- Joins three members on each side of a child's leg-exercise frame, and clamps one of them by hand.
- Datum: where the axes of calf tube and push tube cross; x runs along the calf towards the foot.
- The calf tube, 16 mm outside, comes from behind and ends at x = 55.
- A 12.7 mm rod slides inside it and leaves towards the foot. A hand knob with an M6 stud, at x = 45, presses on the rod from outside, through a 6.4 mm hole in the tube's outer wall. A thumb screw, M6 × 10, presses on the tube from inside.
- The push tube, 16 mm outside, slopes down 30° from x and ends 35 mm from the datum. A 3 mm pin crosses it at 50 mm.
- Load: 340 N at the push tube's far pivot, 258 mm away, up to 27° off its axis.
- The knob is used for every patient. Disinfectant.
- 400 a year.

The side load decides the material: 340 N × sin 27° × 210 mm = 32 N m, held in a socket 27 mm deep. That presses about 17 MPa on its edges for hours, and the knob's thread is worked for every patient. Plastic would creep and strip, so this is 6061-T6, milled and anodised black.

- **Body:** a 23 mm thick fork, with about 3.5 mm of metal round each 16.1 mm socket, but only 2.5 mm between the two, at the sloping one's inner end. The 0.1 mm of play is for retaining compound.
- **Calf bore:** 16.1 mm to x = 55, then 12.9 mm, so that the rod slides on.
- **Bosses:** one on each side, 15 mm in diameter, reaching 16.5 mm from the calf's axis. They give the M6 threads about 8 mm of metal. Having both makes one part serve left and right.
- **Throat:** an 8 mm radius underneath, at x = −3, where the sloping branch leaves the calf's. Only 3 mm of the part lies behind it, so it carries little. The side load bends the sloping socket far more: 154 N × 223 mm = 34 N m at its inner end, or 38 MPa on the bare ring (910 mm³), where 6061-T6 yields at about 240 MPa.

All bores are straight; only the sloping socket needs a tilted setup.

The part in build123d (millimetres):

```python
"""Junction. Joins calf tube and push tube. Both bosses are tapped: the knob in the outer one presses on the calf rod, the thumb screw in the inner one on the tube."""

import math
from build123d import *

def polar(length, angle):
    return Vector(length * math.cos(math.radians(angle)), length * math.sin(math.radians(angle)))


def tan(angle):
    return math.tan(math.radians(angle))


PIN_D = 3
BOND = 0.1  # by which a tube is loose in the aluminium junction, for retaining compound
BLEND = 3  # radius between the body and its bosses
LEAD_IN = 0.4
FORK_ANGLE = -30
TUBE_D = 16
ROD_BORE = 12.9
BOSS_D = 14
KNOB_BOSS = 16.5
JUNCTION_BACK, JUNCTION_L, JUNCTION_D, JUNCTION_KNOB, JUNCTION_SEAT, BRANCH_SEAT, BRANCH_PIN = 6, 62, 23, 45, 55, 35, 50
LOW = (Align.CENTER, Align.CENTER, Align.MIN)
CUT = Mode.SUBTRACT


def rod(d, start, end, mode=Mode.ADD):
    """A cylinder from point to point, in the part that is being built."""
    way = Vector(end) - Vector(start)
    with Locations(Plane(start, z_dir=way)):
        Cylinder(d / 2, way.length, align=LOW, mode=mode)


def bore(d, start, end):
    rod(d, start, end, CUT)


def seat(d, mouth, bottom):
    """A bore with a lead-in at its mouth."""
    bore(d, mouth, bottom)
    with Locations(Plane(mouth, z_dir=Vector(bottom) - Vector(mouth))):
        Cone(d / 2 + LEAD_IN, d / 2, LEAD_IN, align=LOW, mode=CUT)


r, mouth = JUNCTION_D / 2, polar(JUNCTION_L, FORK_ANGLE)
across = polar(r, FORK_ANGLE + 90)
throat = (-r * tan(-FORK_ANGLE / 2), -r)
with BuildPart() as junction:
    with BuildSketch() as outline:
        Polygon((-JUNCTION_BACK, -r), throat, tuple(mouth - across)[:2], tuple(mouth + across)[:2], (JUNCTION_L, -r), (JUNCTION_L, r), (-JUNCTION_BACK, r), align=None)
        fillet(outline.vertices().sort_by_distance((*throat, 0))[0], 8)
    extrude(amount=r, both=True)
    fillet([e for e in junction.edges() if abs(abs(e.center().Z) - r) < 0.01 and (e.center().Y > r - 0.01 or -JUNCTION_BACK < e.center().X < mouth.X - 8)], r - 1)
    for side in (-1, 1):
        rod(BOSS_D + 1, (JUNCTION_KNOB, 0, 0), (JUNCTION_KNOB, 0, side * KNOB_BOSS))
        fillet(junction.edges(Select.NEW), BLEND)
    bore(ROD_BORE, (0, 0, 0), (JUNCTION_L, 0, 0))
    seat(TUBE_D + BOND, (-JUNCTION_BACK, 0, 0), (JUNCTION_SEAT, 0, 0))
    seat(TUBE_D + BOND, mouth, polar(BRANCH_SEAT, FORK_ANGLE))
    with Locations((JUNCTION_KNOB, 0, 0)):
        Hole(3)  # M6
    with Locations(polar(BRANCH_PIN, FORK_ANGLE)):
        Hole(PIN_D / 2)

result = junction.part
```
